A dome lidar has to look back over an excavator's tail, and it needs a stand on the counterweight. The counterweight's flat top has two M10 threads on a fore-and-aft line, 80 mm apart. Take the front one as datum. The lidar's foot must sit 240 mm above the top, with its centre 255 mm behind the datum and 60 mm to the left. It fastens from below with two M5 screws, 24 mm to the left and right of its centre.

The lidar weighs 1.4 kg, is 190 mm wide, and has a foot 140 mm wide. Its centre of mass is about 45 mm above the foot. Allow 10 g in any direction from the tracks and the digging. Rain, dust, pressure washers. 100 a year.

One bent strip can do this: a foot on the counterweight, an upright, and a shelf for the lidar. I cut it from 6 mm mild steel sheet S235, 180 mm wide, and fold it twice into a Z. For 100 a year that needs no tooling and no welds. It is painted all over against rust.

The upright leans back about 11°, which takes up part of the distance to the lidar. The shelf is then only 135 mm long. The lidar's foot overhangs its left edge by 20 mm and its rear edge by 5 mm, but both screws are on it.

At 10 g the lidar pushes with 137 N. Along the machine, 285 mm above the foot, that is 39 Nm. The strip's own upright (2.0 kg, 120 mm up) and shelf (1.15 kg, 237 mm up) add 50 Nm. On a section of 180 × 6 mm the 89 Nm give 83 MPa. S235 yields at 235 MPa, so strength is ample, and the thickness serves stiffness.

The foot has two 11 mm holes, and the shelf two of 5.5 mm, open from below. Both bends have 8 mm inside radii.

The part in build123d (millimetres):

```python
"""Rear lidar bracket. Its origin lies on the counterweight's top, 55 mm behind the front thread; x points to the rear, y to the right and z up."""

import math
from build123d import *

UP = (0, 0, 1)
DOWN = (0, 0, -1)
CUT = Mode.SUBTRACT
CLEAR = {3: 3.4, 4: 4.5, 5: 5.5, 6: 6.6, 8: 9, 10: 11, 12: 13.5, 16: 17.5, 20: 22, 24: 25}  # clearance holes
TAIL_X = 2430
DECK_Z = 2050
WEIGHT_DRAFT = 1


def run(spots, radii, closed):
    """Lines through the spots, with an arc at each corner that has a radius."""
    corners = []
    for k, (spot, radius) in enumerate(zip(spots, radii)):
        if radius and (closed or 0 < k < len(spots) - 1):
            back, on = (spots[k - 1] - spot).normalized(), (spots[(k + 1) % len(spots)] - spot).normalized()
            half = math.radians(back.get_angle(on)) / 2
            corners.append((spot + back * (radius / math.tan(half)), spot + (back + on).normalized() * (radius / math.sin(half) - radius), spot + on * (radius / math.tan(half))))
        else:
            corners.append((spot,))
    edges = []
    for corner, following in zip(corners, corners[1:] + [corners[0] if closed else None]):
        edges += [Edge.make_three_point_arc(*corner)] if len(corner) == 3 else []
        edges += [Edge.make_line(corner[-1], following[0])] if following and (following[0] - corner[-1]).length > 1e-5 else []
    return edges


def shifted(points, gap, closed=False):
    """The path that runs gap to the left of another."""
    moved = []
    for k, point in enumerate(points):
        here = Vector(point[:2])
        come = (here - Vector(points[k - 1][:2])).normalized() if k or closed else None
        go = (Vector(points[(k + 1) % len(points)][:2]) - here).normalized() if k < len(points) - 1 or closed else come
        come = go if come is None else come
        spot = here + Vector(-(come + go).Y, (come + go).X) * (gap / (1 + come.dot(go)))
        moved.append((spot.X, spot.Y, point[2] - gap * math.copysign(1, come.cross(go).Z) if len(point) > 2 and point[2] else 0))
    return moved


def band(path, thickness):
    """The section of a bent sheet that lies to the left of a path."""
    return shifted(path, 0) + shifted(path, thickness)[::-1]


def level(along, at):
    """The sketch plane across an axis: (u, v) is (y, z) across X, (x, z) across Y and (x, y) across Z."""
    return {"X": Plane.YZ.offset(at), "Y": Plane.XZ.offset(-at), "Z": Plane.XY.offset(at)}[along]


def sketch(outline, plane=Plane.XY):
    edges = outline if isinstance(outline[0], Edge) else run([Vector(p[:2]) for p in outline], [p[2] if len(p) > 2 else 0 for p in outline], True)
    with BuildSketch(plane) as drawn:
        make_face(edges)
    return drawn.sketch


def pad(outline, low, high, along="Z", mode=Mode.ADD):
    extrude(sketch(outline, level(along, low)), high - low, dir=[axis == along for axis in "XYZ"], mode=mode)


def fold(path, thickness, low, high, along="Z"):
    pad(band(path, thickness), low, high, along)


def holes(places, diameter, depth):
    """A hole under each screw's seat, to a depth from the face that its head bears on."""
    with Locations(*places):
        Cylinder(diameter / 2, depth, align=(Align.CENTER, Align.CENTER, Align.MAX), mode=CUT)


def seats(spots, height, way=UP):
    """Where screws sit: their heads bear at that height along the way that they face, at spots (u, v) across it."""
    plane = level("XYZ"[[abs(c) for c in way].index(1)], height)
    return [Plane(plane.from_local_coords(tuple(spot[:2])), z_dir=way).location for spot in spots]


def grid(us, vs):
    return [(u, v) for u in us for v in vs]


def each(frames, places):
    """Every place in every frame."""
    return [frame * place for frame in (frames if isinstance(frames, list) else [frames]) for place in (places if isinstance(places, list) else [places])]


WEIGHT_TOP = Pos(TAIL_X, 0, DECK_Z) * Rot(0, WEIGHT_DRAFT, 0)
HANGER_SCREWS = seats(grid((0,), (-24, 24)), -6, DOWN)
REAR_BRACKET = WEIGHT_TOP * Pos(130, -10, 0)
REAR_BRACKET_BOLTS = seats(grid((-55, 25), (0,)), 6)
REAR_LIDAR = REAR_BRACKET * Pos(200, -60, 240)

with BuildPart() as part:
    fold([(-90, 0), (85, 0, 14), (130, 234, 8), (265, 234)], 6, -110, 70, "Y")
    holes(REAR_BRACKET_BOLTS, CLEAR[10], 6)
    holes(each(REAR_BRACKET.inverse() * REAR_LIDAR, HANGER_SCREWS), CLEAR[5], 6)

result = part.part
```
